Beside the middle panel of a van's tail, a black panel closes the right-hand strip and carries the rear lamp. Heights are from the road and widths from the van's middle: it reaches from 400 mm up to a glass pane that starts at 1,513 mm, and from the middle panel's edge, 480 mm out at the bottom and 557 mm at the top, to the inside of the side skin at about 1,000 mm; the tail is barrelled, 1,710 mm radius in side view and 4 m across, and a frame bow with 24 mm bonding tape supports it at 1,140 mm. The lamp, 0.25 kg, sits behind and pushes five parallel 10 mm contacts through it, 660 mm out and 73 mm apart in height from 1,196 to 1,488 mm, each to be covered outside by a light bar; spray and washing must stay out, and 200 are needed a year.

The panel is curved both ways, so it is drawn from sheet: 2 mm aluminium 5052-H32, painted black. It stops 0.18 mm short of its neighbours for sealed butt joints, and 3 mm below the glass, which moves separately.

The lamp's five contacts set the holes. If all five fitted closely, small errors in their 73 mm pitch would jam the lamp. So only the middle hole locates it, at 10.2 mm, and the other four are 11 mm and take up the scatter. The lamp's adhesive fills the space round the contacts and keeps water out, and the light bars hide the holes.

The contacts are parallel while the sheet curves, so the holes are pierced along the lamp's own direction and not square to the sheet at each place. At the ends of the row the difference is 146 / 1,710, or about 5°.

The part in FreeCAD (millimetres):

```python
"""Tail band right."""

import math
import FreeCAD as App
import Part
from FreeCAD import Vector

HALF_W, PLAN_R = 1085, 65000  # half width at the hip; the sides are one long arc in plan
HIP_Z, HIP_R, BELT_Z, SHOULDER_R = 900, 12000, 1500, 4500  # the side's section: two arcs
TAIL_X, TAIL_Z, TAIL_R, TAIL_LEAN = -3190, 1170, 1710, 26
TAIL_CROWN = 4000
SKIN_Z = 400
GLASS_Z = 1510
SKIN = 2
BOND, BUTT = 0.1, 0.18  # glue line, sealed butt seam
STRIP_W = [(SKIN_Z, 480), (1190, 546), (1600, 560)]  # half width of the gold centre strip, by height
ROWS = [1196 + 73 * k for k in range(5)]
LED_Y = 660
LED_D = 10
LED_HOLES = [LED_D + play for play in (1, 1, 2 * BOND, 1, 1)]  # the middle hole locates a lamp; the others are ISO 273 medium, and are filled with its adhesive


def sin(a):
    return math.sin(math.radians(a))


def cos(a):
    return math.cos(math.radians(a))


def polar(centre, r, a):
    return centre[0] + r * cos(a), centre[1] + r * sin(a)


def flank(z, inset=0):
    """Half width of the body at height z, inset under the paint."""
    knee = math.asin((BELT_Z - HIP_Z) / HIP_R)
    if z <= BELT_Z - inset * math.sin(knee):
        return HALF_W - HIP_R + math.sqrt((HIP_R - inset) ** 2 - (z - HIP_Z) ** 2)
    cy, cz = polar((HALF_W - HIP_R, HIP_Z), HIP_R - SHOULDER_R, math.degrees(knee))
    return cy + math.sqrt((SHOULDER_R - inset) ** 2 - (z - cz) ** 2)


def tail_r(y, inset=0):
    """Radius of the tail's surface round its axis, y beside the middle."""
    return TAIL_R - TAIL_CROWN + math.sqrt((TAIL_CROWN - inset) ** 2 - y * y)


def tail_x(z, y):
    """How far back the tail lies at height z and y beside the middle."""
    return TAIL_X + TAIL_R - math.sqrt(tail_r(y) ** 2 - (z - TAIL_Z) ** 2)


def side_body(inset):
    """All that lies inside the left side, from the middle of the car to the rear."""
    knee = BELT_Z - inset * (BELT_Z - HIP_Z) / HIP_R
    at = lambda z: Vector(0, flank(z, inset), z)
    lower = Part.Arc(at(0), at(HIP_Z), at(knee)).toShape()
    upper = Part.Arc(at(knee), at(2000), at(2600)).toShape()
    inside = Part.makePolygon([at(2600), Vector(0, 0, 2600), Vector(0, 0, 0), at(0)])
    section = Part.Face(Part.Wire([lower, upper] + inside.Edges))
    return section.revolve(Vector(0, HALF_W - PLAN_R, 0), Vector(0, 0, 1), 4)


def skin_section(a, half=1150):
    """The skin's section across the tail at the slope a."""
    def at(y, inset):
        x, z = polar((TAIL_X + TAIL_R, TAIL_Z), tail_r(y, inset), a)
        return Vector(x, y, z)

    return Part.Face(Part.Wire([
        Part.Arc(at(-half, 0), at(0, 0), at(half, 0)).toShape(),
        Part.LineSegment(at(half, 0), at(half, SKIN)).toShape(),
        Part.Arc(at(half, SKIN), at(0, SKIN), at(-half, SKIN)).toShape(),
        Part.LineSegment(at(-half, SKIN), at(-half, 0)).toShape(),
    ]))


def tail_skin():
    """The skin round the tail and on down its straight foot."""
    top, foot = 120, 180 + TAIL_LEAN
    bend = skin_section(top).revolve(Vector(TAIL_X + TAIL_R, 0, TAIL_Z), Vector(0, -1, 0), foot - top)
    straight = skin_section(foot).extrude(Vector(sin(TAIL_LEAN), 0, -cos(TAIL_LEAN)) * 700)
    return bend.fuse(straight)


def band_room(top):
    """The room beside the gold centre strip, seen from the front."""
    x, outer = -2400, 1100
    p0, p1, p2 = [Vector(x, y + BUTT, z) for z, y in STRIP_W]
    circle = Part.Circle(p0, p1, p2)
    end = Vector(x, circle.Center.y + math.sqrt(circle.Radius ** 2 - (top - circle.Center.z) ** 2), top)
    edge = Part.Arc(p0, p1, end).toShape()
    rest = Part.makePolygon([end, Vector(x, outer, top), Vector(x, outer, SKIN_Z), p0])
    return Part.Face(Part.Wire([edge] + rest.Edges)).extrude(Vector(-1000, 0, 0))


def tail_band():
    """The left band runs on down the tail"""
    return tail_skin().common(band_room(GLASS_Z - BUTT)).common(side_body(SKIN + BUTT))


def lamp_holes():
    """A lamp lies square to the left band, along the row of its five holes."""
    at = lambda z, y=LED_Y: Vector(tail_x(z, y), y, z)
    middle = at(ROWS[2])
    row = (at(ROWS[-1]) - at(ROWS[0])).normalize()
    beside = at(ROWS[2], LED_Y + 5) - at(ROWS[2], LED_Y - 5)
    normal = beside.cross(row).normalize()
    holes = []
    for z, d in zip(ROWS, LED_HOLES):
        centre = middle + row * (at(z) - middle).dot(row)
        holes.append(Part.makeCylinder(d / 2, 40, centre - normal * 20, normal))
    return holes


def make_tail_band_left():
    return tail_band().cut(lamp_holes())


shape = make_tail_band_left()

result = shape.mirror(Vector(0, 0, 0), Vector(0, 1, 0))
Part.show(result)
```
